Eight sloping panels join each ring of a folding tower to the next. The panel stays stiff while a rubber hinge bends along each of its two slanting edges.

Take the middle of the panel's outer edge as datum, at mid-thickness, with x pointing outward, away from the panel, y along that edge and z up. The hinge lines start at y = ±10 and close in to y = ±2.5 at a depth of 11 mm. Each hinge also has a lap, 2 mm wide along y and 0.8 mm thick, that reaches inward past its line. On the +y side the lap lies on top of the mid-plane, on the -y side beneath it. The other half of the hinge's thickness butts against the panel's edge.

Each hinge brings up to 30 N mm of bending at every full lift, 10,000 times. We need 200 panels a year.

Bending goes in at both slanting edges, and there the laps take away part of the thickness. So the tongue under the lap decides the panel.

It is a four-cornered plate of PETG, 20 mm along the outer edge, 5 mm along the inner one, 11 mm deep and 2.4 mm thick. Each slanting edge is rebated to half thickness, on opposite faces, which leaves a tongue 1.2 mm thick. The edge is 13.3 mm long, so 30 N mm gives 6 × 30 / (13.3 × 1.2²) = 9.4 MPa on average. The outer corner sees more, and its life is to be tested. The 0.8 mm lap lies 0.4 mm below the face.

The panel is filament-printed standing on its outer edge. The layers then run from hinge to hinge, so the bending pulls mostly along them, and neither rebate needs a support. As the hinge lines slant 34° to the build direction, about a third of the stress, 3.0 MPa on average, still pulls the layers apart, so the life test needs panels printed this way up. A 3 mm brim steadies the narrow foot.

CAD program (FreeCAD, mm):

```python
"""Facet. The four-cornered panel between one ring and the next. Each slanting edge is rebated for a crease, its rubber hinge, on opposite faces."""

import FreeCAD as App
import Part
from FreeCAD import Vector

FOLD_W = 11
FACET_EDGE, FACET_TIP, FACET_LAP = 20, 5, 2  # the panel's outer and inner edge, and the lap by which a crease is bonded to it
FACET_T = 2.4  # half of it is the tongue that backs a crease's lap
FLIP = App.Placement(Vector(0, 0, 0), App.Rotation(Vector(1, 0, 0), 180))

edge, tip = FACET_EDGE / 2, FACET_TIP / 2
outline = Part.makePolygon([
    Vector(0, -edge, 0),
    Vector(0, edge - FACET_LAP, 0),
    Vector(-FOLD_W, tip - FACET_LAP, 0),
    Vector(-FOLD_W, -tip, 0),
    Vector(0, -edge, 0),
])
half = Part.Face(outline).extrude(Vector(0, 0, FACET_T / 2))
facet = half.fuse(half.transformed(FLIP.toMatrix())).removeSplitter()

result = facet
Part.show(result)
```
